Three blades meet the mast here at 3,000 rpm. Each pulls 21 kN, and its root and counterweight pull 6 kN more. Datum: the mast's axis and the plane of the blade axes.

Each blade root is a cartridge with a 68 mm square flange seated 65 mm out, a 55.9 mm pilot and four M6 screws on a 52 mm square. Its crank, 54 mm across, turns from 36 mm outward; an 8 mm pin on it, 20 mm off the blade axis, reaches further in to a slider.

The slider, 66 mm across, rides the 30 mm mast up to 16 mm height and is turned by a 6 mm pin at 27 mm radius, fixed in this part. From 19 to 43 mm the mast has a 6 x 21 x 25 spline bringing 150 N m. A fairing hangs 34 mm below the plane on three M4 screws at 44 mm radius, between blades. 48 a year.

The hub is a three-armed block, 68 mm high to match the flanges. Each arm has a 56 mm bore for its cartridge, which leaves 6 mm of wall above and below.

A 72 mm room opened from below holds the slider. The blade bores break 4 mm into it, so no thin ledge is left, and a 50 mm window lets the crank pins swing.

The three pulls balance through the metal between the arms. With 21 kN from the blade and 6 kN from its root, each of those sections carries 27 / √3 = 16 kN on about 1,100 mm², or 14 MPa before bending. The valleys there have a 60 mm radius, which brings the edge out to 48 mm and gives the fairing's screws metal to hold.

A 44 mm boss lengthens the spline to 24 mm. Three M6 threads on top take balance weights. It is milled from 7075, which is light and holds threads well; the spline's square-cornered grooves are broached.

CAD program (CadQuery, mm):

```python
"""Hub. z runs up the mast's axis; the plane of the blade axes lies at z = 215 (BLADE_H)."""

import math
import cadquery as cq

SEAT = 25
SPLINES = 6
SPLINE_ROOT = 21
SPLINE_WIDE = 5
BLADE_H = 215
MAST_SHOULDER = 234
MAST_TOP = 258
HUB_FACE = 65
HUB_HALF = 34
HUB_ROOM = 72
HUB_BORE = 56
CAP_BOLT = 26
SKIRT_BOLT = 44
GUIDE_PIN = (6, 40, 27)
PITCH = {3: 0.5, 4: 0.7, 5: 0.8, 6: 1, 8: 1.25, 10: 1.5, 12: 1.75}
LEAD_IN = 0.5
UP = (0, 0, 1)
DOWN = (0, 0, -1)


def sin(angle):
    return math.sin(math.radians(angle))


def cos(angle):
    return math.cos(math.radians(angle))


def polar(r, angle):
    return r * cos(angle), r * sin(angle)


def corners(x, y):
    return [(x, y), (-x, y), (-x, -y), (x, -y)]


def turned(profile, at, along):
    """The solid that a table of radius and height gives, standing at a point along a direction."""
    solid = cq.Workplane("XZ").polyline(profile).close().revolve(360, (0, 0, 0), (0, 1, 0)).val()
    return cq.Workplane(obj=solid.moved(cq.Location(cq.Plane(origin=at, normal=along))))


def seat(d, at, along, depth):
    """The room of a milled bore with its lead-in."""
    profile = [(0, -1), (d / 2 + LEAD_IN, -1), (d / 2 + LEAD_IN, 0), (d / 2, LEAD_IN), (d / 2, depth), (0, depth)]
    return turned(profile, at, along)


def tapped(d, at, along, depth):
    """The room of a blind thread with its core hole."""
    core, deep = d - PITCH[d], depth + 3 * PITCH[d]
    profile = [(0, -1), (d / 2, -1), (d / 2, depth), (core / 2, depth), (core / 2, deep), (0, deep + 0.3 * core)]
    return turned(profile, at, along)


BLADE_ANGLES = (0, 120, 240)
HUB_FOOT, HUB_TOP, HUB_BOSS, HUB_WINDOW, HUB_WINDOW_FOOT = BLADE_H - HUB_HALF, BLADE_H + HUB_HALF, 44, 50, 23
HUB_BORE_FOOT = HUB_ROOM / 2 - 4  # each blade's bore opens well into the slider's room
HUB_OUTLINE = [
    (x * cos(a) - y * sin(a), x * sin(a) + y * cos(a))
    for a in BLADE_ANGLES
    for x, y in ((HUB_FACE, -HUB_HALF), (HUB_FACE, HUB_HALF), polar(HUB_HALF / sin(60), 60))
]

# body with rounded outer corners and wide hollows between the blades
piece = cq.Workplane("XY", origin=(0, 0, HUB_FOOT)).polyline(HUB_OUTLINE).close().extrude(2 * HUB_HALF)
piece = piece.edges("|Z").filter(lambda e: math.hypot(e.Center().x, e.Center().y) > HUB_FACE).fillet(2)
piece = piece.edges("|Z").filter(lambda e: math.hypot(e.Center().x, e.Center().y) < 50).fillet(60)
piece = piece.union(cq.Workplane("XY", origin=(0, 0, HUB_TOP)).circle(HUB_BOSS / 2).extrude(MAST_TOP - HUB_TOP))

# the slider's room and the splined bore
piece = piece.cut(seat(HUB_ROOM, (0, 0, HUB_FOOT), UP, MAST_SHOULDER - HUB_FOOT))
piece = piece.cut(seat(SPLINE_ROOT, (0, 0, MAST_SHOULDER), UP, 30))
long = MAST_TOP - MAST_SHOULDER + 2
tooth = (
    cq.Workplane("XY", origin=(0, 0, MAST_SHOULDER - 1))
    .box(SEAT, SPLINE_WIDE, long, centered=(False, True, False))
    .intersect(cq.Workplane("XY", origin=(0, 0, MAST_SHOULDER - 1)).circle(SEAT / 2).extrude(long))
)
for k in range(SPLINES):
    piece = piece.cut(tooth.rotate((0, 0, 0), (0, 0, 1), 360 * k / SPLINES))

# bore, window and threads of one blade, repeated about the mast
blade_tools = [
    seat(HUB_BORE, (HUB_FACE, 0, BLADE_H), (-1, 0, 0), HUB_FACE - HUB_BORE_FOOT),
    cq.Workplane("YZ", origin=(HUB_WINDOW_FOOT, 0, BLADE_H)).circle(HUB_WINDOW / 2).extrude(20),
    *[tapped(6, (HUB_FACE, y, BLADE_H + z), (-1, 0, 0), 15) for y, z in corners(CAP_BOLT, CAP_BOLT)],
    tapped(4, (*polar(SKIRT_BOLT, 60), HUB_FOOT), UP, 9),
    tapped(6, (*polar(SKIRT_BOLT - 2, 60), HUB_TOP), DOWN, 12),  # for screws and washers that trim the balance
]
for angle in BLADE_ANGLES:
    for tool in blade_tools:
        piece = piece.cut(tool.rotate((0, 0, 0), (0, 0, 1), angle))

# reamed hole for the guide pin
piece = piece.cut(
    cq.Workplane("XY", origin=(GUIDE_PIN[2], 0, MAST_SHOULDER))
    .circle((GUIDE_PIN[0] - 0.02) / 2)
    .extrude(HUB_TOP - MAST_SHOULDER + 1)
)

result = piece
```
